The tail wall closes a sealed vehicle hull and carries its towing jaws and operator controls. Places are given as left of the middle, then above ground, in mm.

- It meets side walls at ±390, a floor plate that turns up behind it to 440, a deck whose top is at 834, and fender tails reaching ±500 at deck height.
- Two towing jaws, 180 wide, stand on it at 460 and 530. Each pulls straight aft with 3.45 kN.
- Isolator at (−270, 740) and charge socket (−150, 760): bodies 52 across, M6 screws 40 above and below.
- Stop button, 22 mm, at (280, 760). Breather M12 x 1.5 at (330, 680).
- Cable gland (150, 690) and two brake handles (±300, 635), all M16 x 1.5.
- A camera bracket, 80 wide, stands at (150, 735). A hose guide stands in the middle from 700 up, at most 164 wide.
- People handle its edges. Hose spray strikes it.
- Fifty are needed yearly.

One flat plate can close the hull, take the jaws and hold every control. It is 6 mm S355, laser-cut and welded in.

It starts at 380 mm, so it overlaps the floor's upturned edge by 60 mm. The lower jaw stands 20 mm above that edge, which brings the towing pull close to the doubled plate. Local bending under the full 6.9 kN is still to be proved by a pull test.

Above 640 mm the outline widens from ±390 to ±500 and closes the fender tails. Each of these wings has an upright slot of 56 x 12 mm.

Six millimetres gives four turns of M16 x 1.5 or M12 x 1.5 and six of M6. Gland, handles, breather and panel screws therefore thread straight into the plate without bosses. They are tapped after welding. The panel units get 54 mm openings and the stop button 22.4 mm.

The outline and slots are ground 0.4 mm for hands.

The model, in CadQuery:

```python
"""Rear plate, lying flat: X is to the vehicle's left, Y up from the ground, Z forward into the hull. The outer face is z = 0."""

import cadquery as cq

PLATE = 6
EDGE_BREAK = 0.4  # ground on the cut edges of the outer plates, which hands, straps and the hose meet
HULL_Y = 390
DECK_Z = 834
FENDER_TAIL_Y = 500
REAR_PLATE = [(HULL_Y, 380), (HULL_Y, 640), (FENDER_TAIL_Y, 745), (FENDER_TAIL_Y, DECK_Z)]
WING_SLOT, WING_SLOT_AT = (56, 12), (482, 776)
ISOLATOR_AT, CHARGE_AT, PANEL_HOLE, PANEL_SCREW = (-270, 740), (-150, 760), 54, 40
STOP_AT, STOP_D = (280, 760), 22
BREATHER_AT, BREATHER_D = (330, 680), 12
REAR_GLAND_AT = (150, 690)
GLAND_D = 16
RELEASE_Y = 300
RELEASE_Z = 635


def corners(half, centre=(0, 0)):
    """The two or four holes of a rectangular pattern."""
    return sorted({(centre[0] + i * half[0], centre[1] + j * half[1]) for i in (-1, 1) for j in (-1, 1)})


def both_sides(half):
    """A whole outline from its half at positive x."""
    return half + [(-x, y) for x, y in reversed(half) if x]


RELEASES_AT = [(RELEASE_Y, RELEASE_Z), (-RELEASE_Y, RELEASE_Z)]  # the brake handles: the left one frees the right-hand wheels, the right one the left-hand wheels
PANEL_SCREWS = corners((0, PANEL_SCREW), ISOLATOR_AT) + corners((0, PANEL_SCREW), CHARGE_AT)

plate = (
    cq.Workplane("XY")
    .polyline(both_sides(REAR_PLATE))
    .close()
    .pushPoints(corners((WING_SLOT_AT[0], 0), (0, WING_SLOT_AT[1])))
    .slot2D(*WING_SLOT, angle=90)
    .extrude(PLATE)
    # the edges of the outline and openings, on both faces, but not those of the round holes
    .faces("|Z")
    .edges()
    .chamfer(EDGE_BREAK)
)

for places, diameter in [([ISOLATOR_AT, CHARGE_AT], PANEL_HOLE), (PANEL_SCREWS, 6), ([STOP_AT], STOP_D + 0.4),
                         ([BREATHER_AT], BREATHER_D), ([REAR_GLAND_AT, *RELEASES_AT], GLAND_D)]:
    plate = plate.faces(">Z").workplane(origin=(0, 0, 0)).pushPoints(places).hole(diameter)

result = plate
```
